Design the fixed centre body of a fire nozzle. With the throat round it, it meters 60 L/s from about 0.9 MPa and throws the water out as a hollow 90 degree cone. A sliding sleeve of 102.3 bore gathers that cone into a jet.

Datum: the face of a 24 mm spacer stack that it stands on, z along the flow. The nozzle's bore narrows to a throat of 66, from z = 39 to 47, then opens at 45 degrees to 88 at z = 58. One M12 screw on the axis holds the part from the front; its head is 18 across and 12 high and must stay behind the sleeve's mouth, which is at z = 105 with the sleeve forward. The test puts 1.6 MPa on the throat's area. The water may carry grit. 300 a year.

Water at 0.9 MPa leaves at √(2 × 900,000 / 1,000) = 42 m/s, so 60 L/s needs about 1,420 mm². A 45 degree cone, parallel to the body's flare, leaves a 7.42 mm gap: π × (33 + 27.8) × 7.42 = 1,420 mm² at the throat's edge. From there the area only grows, so that edge meters the flow.

The cone runs from the 24 mm stem at z = 36.5 to 84 mm at 66.5. Outside it, the sleeve still has 2,680 mm².

The part is round throughout, so it is turned from 6061-T6 bar, with stem, cone and hole in one chucking to keep the gap even. Hard anodising resists grit. The 12.2 hole is countersunk to 14 at the front, because the fillet under an M12 head, up to 13.7 across, would ride on a sharp edge and keep the head off its seat. In the test the throat's area pushes with 5.5 kN, or 54 MPa on the 100 mm² left under the screw's head. The front boss ends at z = 85, and the head at 97.

CAD program (CadQuery, mm):

```python
"""Poppet. Its z counts from the nozzle's tilt axis: the spacers' face, z = 0 in the brief, lies at 237 here."""

import cadquery as cq

CROSS_Z = 210
CROSS_L = 22
SPACERS, SPACER_T = 2, 2.5  # they set the flow: a gap of 7.4, 1420 mm2, passes 60 L/s
POPPET_Z, POPPET_END, STEM_D, STEM_HOLE = CROSS_Z + CROSS_L + SPACERS * SPACER_T, 322, 24, 12.2
STEM_SINK_D = 14  # clears the fillet under the screw's head, up to 13.7 across
POPPET_INSIDE = [(STEM_HOLE, POPPET_Z), (STEM_HOLE, POPPET_END - (STEM_SINK_D - STEM_HOLE) / 2), (STEM_SINK_D, POPPET_END)]
POPPET_OUTSIDE = [(STEM_D - 1, POPPET_Z), (STEM_D, POPPET_Z + 0.5), (STEM_D, 273.5), (84, 303.5), (84, 307.5), (83, 308), (28, 308), (28, POPPET_END - 1), (26, POPPET_END)]

result = (
    cq.Workplane("XZ")
    .polyline([(d / 2, z) for d, z in POPPET_OUTSIDE + POPPET_INSIDE[::-1]])
    .close()
    .revolve(360, (0, 0), (0, 1))
)
```
